What it does: covers the strip of a multirotor's deck between the main cover and the right-hand video aerial, and hides the aerial's lead.

Positions in mm from the deck's centre, x right as seen from in front of the nose, y rearward, z up from the deck:
- Main cover's side: x = 51 from y = −36.8 to 16.5, then out to (55.5, 39).
- Aerial at (71.7, 0): its coupling is 12.6 across from z = 2.4 up, and must turn freely by hand.
- Frame screw heads, 5.7 across, at (66.2, ±9.3): these must stay reachable with the panel on.
- The aerial's lead, 1.4 thick, rises through the deck at (59, 0) and runs inward under the main cover.
- Deck holes for screws from below: (56.5, 21.5) and (55, −21).

It sees dry weather and handling, no other load. 300 a year.

A small hollow wedge at 300 a year suits powder printing in PA12. The inner edge stands 17 mm high against the main cover, with a gap of 0.2 mm. The roof then falls at about 45 degrees to 3 mm at x = 65, which keeps it 0.4 mm clear of the aerial's coupling.

Side walls and roof are 1.4 mm thick, enough for a part that only meets hands. Two round notches, 6.2 mm across, bite into the outer edge around the frame screws, so a key reaches them with the panel in place. They cut 0.5 mm deeper than the wall is thick, which leaves an opening about 3 mm wide and 2.4 mm high into the hollow behind each head; in dry weather that does no harm.

The lead comes up inside the hollow and leaves through a notch 4 mm wide and 4 mm high in the inner wall. The notch is open at the bottom, so the panel is set down over a lead already laid and plugged. Two bosses, 6.6 mm across, have 2.3 mm pilot holes, 8 mm deep, for thread-forming screws. None of the panel's own screws shows from above.

CAD program (OpenSCAD, mm):

```openscad
// Right panel.

$fn = 96;
eps = 0.01;

WHEELBASE = 384;
ARM = WHEELBASE / 2 / sqrt(2);
PILOT = 0.8;  // hole for a thread-forming screw over its thread
STRUT_ANGLE = 53.4;
STRUT_OFFSET = -11.6;
STRUT_TAB = [137, 149];
ROOT_POST = 8;
COAX_Y = 0;
WALL = 1.8;
SEAM = 0.8;
SEAM_DEEP = 0.5;
SHELL_H = 18;
RIVET_D = 1.1;
COAX_NOTCH = 4;  // shell and panel are set down over the video antenna's lead
PANEL_SCREWS = [[56.5, 21.5], [55, -21]];
PANEL_EDGE = [[55.7, 38.7], [65, 20], [65, -16], [52.6, -33.8], [51.2, -33.8], [51.2, 16.5]];
PANEL_H = [17, 3];  // at the inner and the outer edge
PANEL_SEAM = 1.6;
PANEL_NOTCH = 6.2;
PANEL_RIVETS = [[56.5, 32], [63, 20], [62, 5], [61.5, -11], [54, -5], [54, -28]];

// A point in plan: along the strut from the motor, and off its axis.
function on_strut(along, off, side) = [
    ARM - along * cos(STRUT_ANGLE) - off * sin(STRUT_ANGLE),
    side * (ARM - along * sin(STRUT_ANGLE) + off * cos(STRUT_ANGLE))
];

SIDE_POSTS = [for (side = [1, -1])
    on_strut((STRUT_TAB[0] + STRUT_TAB[1]) / 2, STRUT_OFFSET - ROOT_POST, side)];

// Everything below the panel's sloping top, lowered by drop.
module under_slope(drop = 0) {
    inner = PANEL_EDGE[5][0];
    outer = PANEL_EDGE[1][0];
    slope = (PANEL_H[1] - PANEL_H[0]) / (outer - inner);
    translate([0, 50, 0])
        rotate([90, 0, 0])
            linear_extrude(100)
                polygon([
                    [inner - 1, -1],
                    [outer + 1, -1],
                    [outer + 1, PANEL_H[1] - drop + slope],
                    [inner - 1, PANEL_H[0] - drop - slope]
                ]);
}

module panel_body(inset = 0, drop = 0, base = 0) {
    intersection() {
        translate([0, 0, base])
            linear_extrude(SHELL_H)
                offset(delta = -inset)
                    polygon(PANEL_EDGE);
        under_slope(drop);
    }
}

// A seam beside an edge of the panel, running from a to b.
module seam_line(a, b) {
    way = b - a;
    translate(a)
        rotate(atan2(way[1], way[0]))
            translate([-eps, -PANEL_SEAM - SEAM / 2])
                square([norm(way) + 2 * eps, SEAM]);
}

module bosses() {
    intersection() {
        for (p = PANEL_SCREWS)
            translate(p) cylinder(r = 3.3, h = SHELL_H);
        panel_body(0.7, 1);
    }
}

module seams() {
    difference() {
        linear_extrude(SHELL_H) {
            seam_line(PANEL_EDGE[4], PANEL_EDGE[5]);
            seam_line(PANEL_EDGE[5], PANEL_EDGE[0]);
            for (p = PANEL_RIVETS)
                translate(p) circle(d = RIVET_D);
        }
        under_slope(SEAM_DEEP);
    }
}

module right_panel() {
    difference() {
        union() {
            difference() {
                panel_body();
                panel_body(1.4, 2, -eps);
            }
            bosses();
        }
        seams();
        for (p = PANEL_SCREWS)
            translate([p[0], p[1], -eps])
                cylinder(d = 2.9 * PILOT, h = 8 + eps);
        // round the heads of the frame screws
        for (p = SIDE_POSTS)
            translate([p[0], p[1], -eps])
                cylinder(d = PANEL_NOTCH, h = SHELL_H + eps);
        translate([PANEL_EDGE[5][0] - 2 * WALL, COAX_Y - COAX_NOTCH / 2, -eps])
            cube([4 * WALL, COAX_NOTCH, COAX_NOTCH + eps]);
    }
}

right_panel();
```
